This part closes the rear of a small pump's motor, carries the rear shaft bearing and stands on two of the four feet. Distances run back from its joint with the motor shell; heights count from the shaft.
- Shell: 119.2 mm bore, 122 mm outside.
- Bearing 6203 (17 × 40 × 12) from 6 to 18 mm back. It must slide, pushed forward by a 70 N wave washer 1.9 mm high behind it. Radial load 330 N.
- Two M5 × 100 cap screws, 54 mm either side of the shaft at its height, reach threads that begin 82 mm ahead of the joint and run 12 mm deep.
- Two feet with M5 studs that project 5 mm: 44.5 mm either side, 14 mm back, soles 64 mm below the shaft.
- An electrical box on the left: two M4 screws entering 7.6 mm, on a plane 66 mm out, 4.5 mm back, at heights +13 and −30.
- Motor cooling air leaves here; a 12 mm test finger must not enter.
- 10,000 a year.

Bearing, feet and box seats all have to hold their places relative to the shell, so I make this one die casting in A380, with machining only where something fits. The spigot, 119.12 mm, and the bearing bore, 40.02 mm, both open forwards, so one set-up reaches them. The bore leaves the bearing free to slide and ends 19.9 mm behind the joint: 18 to the bearing's back plus 1.9 for the washer.

The 100 mm screws settle their own seats. With the heads 8 mm behind the joint, 10 mm of thread engages; on the rear face, at 23 mm, they would not reach. So each head sits in a well, on 4 mm of metal.

Twelve radial slots, 4.5 mm wide, let the air out round the bearing boss and stop the finger. The legs end in 8 mm soles tapped M5, joined by a 4 mm web. Lugs on the left take the box screws. The paint is powder, masked off the seats.

The model, in CadQuery:

```python
"""Rear shield."""

import math
import cadquery as cq

DRAFT, STOCK, LEAD_IN = 1.5, 0.4, 0.5  # usual draft; machining stock on castings; chamfer at a seat
M4 = (4, 0.7)
M5 = (5, 0.8)
SOLE = 64
FOOT_X = 44.5
REAR_FOOT_Y = 182
BARREL_R = 63.5
SPIGOT_L, SPIGOT_BORE_R = 4, 57.3
MOUNT_X = 66
MOUNT_Z = 13
MOUNT_R = 6
LOW_MOUNT_Z = -30  # the box's lower seats
VENT_W = 4
BOLT_X, BOLT_SEAT = 54, 8
SHELL_R, SHELL_END = 61, 168
SHELL_REAR_R = 59.6
REAR_SPIGOT_R = SHELL_REAR_R - 0.04
SHIELD_L, SHIELD_WALL, LUG_L, REAR_LEG_X, REAR_LEG_T = 23, 3.1, 9, 55, 8
REAR_VENTS, REAR_VENT_RS = 12, (28, 52)
MAIN_BEARING = (17, 40, 12)
REAR_SEAT_D = MAIN_BEARING[1] + 0.02
REAR_BEARING_Y = 174
WAVE_H = 1.9


def drilled(at, along, d, pitch, depth, thread=0):
    """A hole with a drill's point; with a pitch, tapped to the depth of thread."""
    r = round((d - pitch) * 20) / 20 / 2
    point = r / math.tan(math.radians(59))
    mouth = [(d / 2, -1), (d / 2, thread), (r, thread)] if pitch else [(r, -1)]
    hole = (
        cq.Workplane("XZ")
        .polyline([(0, -1), *mouth, (r, depth), (0, depth + point)])
        .close()
        .revolve(360, (0, 0), (0, 1))
    )
    return cq.Workplane(obj=hole.val().moved(cq.Plane(at, normal=along).location))


def spun(*corners):
    """A round body from corners (radius, y) about the shaft."""
    return cq.Workplane("XY").polyline(corners).close().revolve(360, (0, 0), (0, 1))


def rounded(width, height, radius):
    return cq.Sketch().rect(width, height).vertices().fillet(radius)


def bolt_pockets(inner_x, half_width, radius, depth):
    """Tapered pockets around both bolts, from the rear face inwards."""
    middle = (inner_x + 75) / 2
    return (
        cq.Workplane("XZ", origin=(0, SHIELD_L, 0))
        .pushPoints([(middle, 0), (-middle, 0)])
        .placeSketch(rounded(75 - inner_x, 2 * half_width, radius))
        .extrude(depth, taper=2)
    )


SIDES = (1, -1)
SHIELD_FLOOR = REAR_BEARING_Y + MAIN_BEARING[2] + WAVE_H - SHELL_END
SHIELD_HOLES = [drilled((side * BOLT_X, BOLT_SEAT - 4, 0), (0, 1, 0), 5.5, 0, 6) for side in SIDES]
REAR_FOOT_HOLES = [
    drilled((side * FOOT_X, REAR_FOOT_Y - SHELL_END, -SOLE), (0, 0, 1), *M5, 12, 10) for side in SIDES
]
LUG_HOLES = [
    drilled((side * MOUNT_X, LUG_L / 2, MOUNT_Z), (-side, 0, 0), *M4, 14, 12) for side in SIDES
] + [drilled((-MOUNT_X, LUG_L / 2, LOW_MOUNT_Z), (1, 0, 0), *M4, 10.5, 9)]


def shield_room():
    seat, boss_y, floor = MAIN_BEARING[1] / 2, REAR_BEARING_Y - SHELL_END - 1, SHIELD_L - SHIELD_WALL
    bore = [
        (seat + LEAD_IN, boss_y),
        (seat - 0.3, boss_y + 1.2),
        (seat - 0.7, SHIELD_FLOOR - STOCK),
        (0, SHIELD_FLOOR - STOCK),
    ]
    room = spun(
        (0, -5),
        (SPIGOT_BORE_R, -5),
        (SPIGOT_BORE_R - 1, floor),
        (seat + 4.5, floor),
        (seat + 3.8, boss_y),
        *bore,
    )
    room = room.faces(">Y").edges(cq.selectors.RadiusNthSelector(-1)).fillet(3)
    room = room.faces(">Y").edges(cq.selectors.RadiusNthSelector(0)).fillet(1.5)
    return room.cut(bolt_pockets(BOLT_X - 9, 9, 8.5, SHIELD_L - BOLT_SEAT + 4))


def shield_casting():
    body = spun(
        (0, -SPIGOT_L),
        (REAR_SPIGOT_R + 0.3, -SPIGOT_L),
        (REAR_SPIGOT_R + 0.5, 0),
        (SHELL_R + 0.5, 0),
        (SHELL_R - 1.5, SHIELD_L),
        (0, SHIELD_L),
    )
    body = body.faces(">Y").edges().fillet(5)

    # outlines on ZX are given as (z, x)
    web = (
        cq.Workplane("ZX")
        .polyline([
            (-SOLE - 0.7, -REAR_LEG_X),
            (REAR_LEG_T - SOLE - 2, -REAR_LEG_X),
            (-36, -45),
            (-36, 45),
            (REAR_LEG_T - SOLE - 2, REAR_LEG_X),
            (-SOLE - 0.7, REAR_LEG_X),
        ])
        .close()
        .extrude(4, taper=DRAFT)
    )
    foot = (
        cq.Workplane("ZX")
        .polyline([
            (-SOLE - 0.7, 35),
            (REAR_LEG_T - SOLE, 35),
            (REAR_LEG_T - SOLE, REAR_LEG_X - 2),
            (REAR_LEG_T - SOLE - 2, REAR_LEG_X),
            (-SOLE - 0.7, REAR_LEG_X),
        ])
        .close()
        .extrude(SHIELD_L, taper=1)
    )
    lug = (
        cq.Workplane("ZX", origin=((55 + MOUNT_X) / 2, 0, MOUNT_Z))
        .placeSketch(rounded(2 * MOUNT_R, MOUNT_X - 55, 2))
        .extrude(LUG_L, taper=1)
    )
    low_lug = (
        cq.Workplane("ZX", origin=(-(45 + MOUNT_X) / 2, 0, LOW_MOUNT_Z))
        .placeSketch(rounded(11, MOUNT_X - 45, 2))
        .extrude(LUG_L, taper=1)
    )
    body = body.union(web)
    for part in (foot, lug):
        body = body.union(part).union(part.mirror("YZ"))
    body = body.union(low_lug)

    body = body.cut(bolt_pockets(BOLT_X - 6, 6, 5.5, SHIELD_L - BOLT_SEAT))
    body = body.cut(shield_room())

    # the air that has cooled the stator leaves here
    vents = (
        cq.Workplane("XZ", origin=(0, SHIELD_L, 0))
        .polarArray(sum(REAR_VENT_RS) / 2, 180 / REAR_VENTS, 360, REAR_VENTS)
        .slot2D(REAR_VENT_RS[1] - REAR_VENT_RS[0], VENT_W + 0.5)
        .extrude(SHIELD_WALL + 0.5, taper=5)
    )
    return body.cut(vents)


shield = shield_casting()
shield = shield.cut(cq.Workplane("XY", origin=(0, 0, -SOLE)).rect(200, 200).extrude(-10))
shield = shield.cut(cq.Workplane("ZX").circle(REAR_SEAT_D / 2).extrude(SHIELD_FLOOR))  # seat of bearing 6203
shield = shield.cut(cq.Workplane("ZX").circle(BARREL_R).circle(REAR_SPIGOT_R).extrude(-9))
for hole in SHIELD_HOLES + REAR_FOOT_HOLES + LUG_HOLES:
    shield = shield.cut(hole)

result = shield
```
